Six times a year we set up a work-turning headstock on a concrete hall floor. This is the part it stands on.

Datum: the headstock's front face, x = 0, and its shaft's centreline, y = 0.
- Above: a welded plate box. Its front plate is 1,100 wide, and its sides stand at y ±525 to ±540 and reach back to x = −735. The box is open to a fitter from behind.
- The work presses down with 70 kN at x = +105 and may twist the headstock about its shaft with 9 kN m.
- Bonded M20 floor studs hold it. The floor is drilled once the headstock stands in place.
- In front, stay within x = +100, clear of the turning work.
- Ignore the headstock's own weight when checking that it can't tip.

Tipping forward decides the plan size. The plate runs from x = −950 to +50 and is 1,130 wide, so the load acts only 55 in front of its edge. That is 70 × 0.055 = 3.85 kN m. The two rear anchors sit 940 behind that edge and need to hold 4.1 kN between them. The twist of 9 kN m moves the 70 kN only 129 sideways, well inside the half width of 565.

The plate is flame cut from S355 and ground flat to 39. That alone doesn't make it bear evenly: a hall floor may be a few millimetres out over a metre, and the tipping sum needs support right up to the front edge. If the plate bore only as far as x = 0, the rear anchors would have to hold 70 × 0.105 / 0.89 = 8.3 kN. So the headstock must be levelled on steel shims and the gap under the whole plate filled with non-shrink grout, which sets before the studs are tightened. It extends 215 behind the box, which leaves the rear anchors in the open. The front pair, at x = −450, is reached inside the box from behind.

All four holes are 25 mm, so the floor can be drilled through them for the M20 studs. They are drilled in a jig after the base is welded in.

The model, in CadQuery:

```python
"""Headstock base."""

import cadquery as cq

ANCHOR_HOLE = 25
HEAVY_T = 39
HEAD_BASE = (-950, 50, 565)

HEAD_ANCHORS = [(x, y) for x in (HEAD_BASE[0] + 60, -450) for y in (-250, 400)]

x0, x1, half_width = HEAD_BASE

result = (
    cq.Workplane("XY", origin=(x0, -half_width, 0))
    .box(x1 - x0, 2 * half_width, HEAVY_T, centered=False)
    .faces(">Z")
    .workplane(origin=(0, 0, HEAVY_T))
    .pushPoints(HEAD_ANCHORS)
    .hole(ANCHOR_HOLE)
)
```
